In a bolted corner of a shoe bench, this part sits inside the end of a long rail and reaches behind the leg, so that both can be bolted from outside; eight a bench make 40,000 a year. Counting from the corner bolt's axis, the leg's edge is 17.5 mm away, the rail begins at 18 mm, the rail bolt is at 40 mm, and in the other direction the leg's second flange stands 15.5 mm away. The M6 x 10 bolts have 5.5 mm left after the outer parts and need at least 4 mm of thread; the part must find its way in from 2.5 mm aside, and carry about 40 N m between the bolts, its share of the joint's 60, while a shelf board runs 3.5 mm off the rail's inner face, relieved to 7.5 mm only from 15.5 mm below the bolts' axes to 6 mm above them.

The shelf allows 3.5 mm, so the body is a flat 3 mm strip of S235. Three millimetres is too little thread, but the relief behind the bolts lets me draw a collar 2 mm high round each hole, for 5 mm in all.

The strip is 19 mm wide. Its section modulus at a thread, collar included, is about 180 mm³, so 40 N m gives 40,000/180 = 222 MPa. That is below the 235 MPa yield, but not by much.

Past the corner bolt the strip narrows to a 10 mm nose bent up 30 degrees. Its tip stands 2.5 mm off the leg's face, which gives the lead-in asked for, and ends 2 mm short of the second flange. The tail runs 20 mm past the rail bolt, leaving room for a spot weld on each side of that bolt.

A progressive die draws and taps the collars, trims, bends and parts off; 40,000 a year pays for it.

The model, in FreeCAD:

```python
"""Nut plate. Carries a long rail on behind the leg. The corner bolt's thread is at the origin, the rail bolt's toward +y."""

import math

import FreeCAD as App
import Part
from FreeCAD import Vector

BOLT_D = 6
BOLT_PITCH = 40                  # from the corner bolt to the rail bolt
PLATE_W, PLATE_T, PLATE_R = 19, 3, 3   # nut plate
PLATE_TAIL = 20                  # past the rail bolt, room for a spot weld
PLATE_HEAD = 7.5                 # past the corner bolt
NOSE_L, NOSE_W, NOSE_R, NOSE_ANGLE = 3.5, 10, 3, 30   # its lead-in
COLLAR_H = 2                     # drawn up round its threads
PLATE_END = BOLT_PITCH + PLATE_TAIL
PLATE_SHOULDER = (PLATE_W - NOSE_W) / 2


def nose_point(radius, angle, length=0):
    """Point (y, z) on the nose's bend, or length past it along the tangent."""
    a = math.radians(angle)
    return Vector(
        -NOSE_W / 2,
        -PLATE_HEAD - radius * math.sin(a) - length * math.cos(a),
        PLATE_T + NOSE_R - radius * math.cos(a) + length * math.sin(a),
    )


def upright_edges(shape, y):
    """Edges of the plate that stand along z at the given y."""
    return [
        e for e in shape.Edges
        if abs(e.CenterOfMass.y - y) < 1e-4 and abs(e.CenterOfMass.z - PLATE_T / 2) < 1e-4
    ]


body = Part.makeBox(PLATE_W, PLATE_HEAD + PLATE_END, PLATE_T, Vector(-PLATE_W / 2, -PLATE_HEAD, 0))
body = body.makeFillet(PLATE_R, upright_edges(body, PLATE_END))
body = body.makeChamfer(PLATE_SHOULDER, upright_edges(body, -PLATE_HEAD))

outer = NOSE_R + PLATE_T
outer_bend = Part.Arc(
    nose_point(outer, 0), nose_point(outer, NOSE_ANGLE / 2), nose_point(outer, NOSE_ANGLE)
).toShape()
tip = Part.makePolygon([
    nose_point(outer, NOSE_ANGLE),
    nose_point(outer, NOSE_ANGLE, NOSE_L),
    nose_point(NOSE_R, NOSE_ANGLE, NOSE_L),
    nose_point(NOSE_R, NOSE_ANGLE),
])
inner_bend = Part.Arc(
    nose_point(NOSE_R, NOSE_ANGLE), nose_point(NOSE_R, NOSE_ANGLE / 2), nose_point(NOSE_R, 0)
).toShape()
root = Part.makeLine(nose_point(NOSE_R, 0), nose_point(outer, 0))
profile = Part.Wire([outer_bend, *tip.Edges, inner_bend, root])
nose = Part.Face(profile).extrude(Vector(NOSE_W, 0, 0))

bolts = [(0, 0), (0, BOLT_PITCH)]
collars = [Part.makeCylinder((BOLT_D + PLATE_T) / 2, COLLAR_H, Vector(x, y, PLATE_T)) for x, y in bolts]
result = body.multiFuse([nose] + collars)
for x, y in bolts:
    result = result.cut(Part.makeCylinder(BOLT_D / 2, PLATE_T + COLLAR_H, Vector(x, y, 0)))
result = result.removeSplitter()
Part.show(result)
```
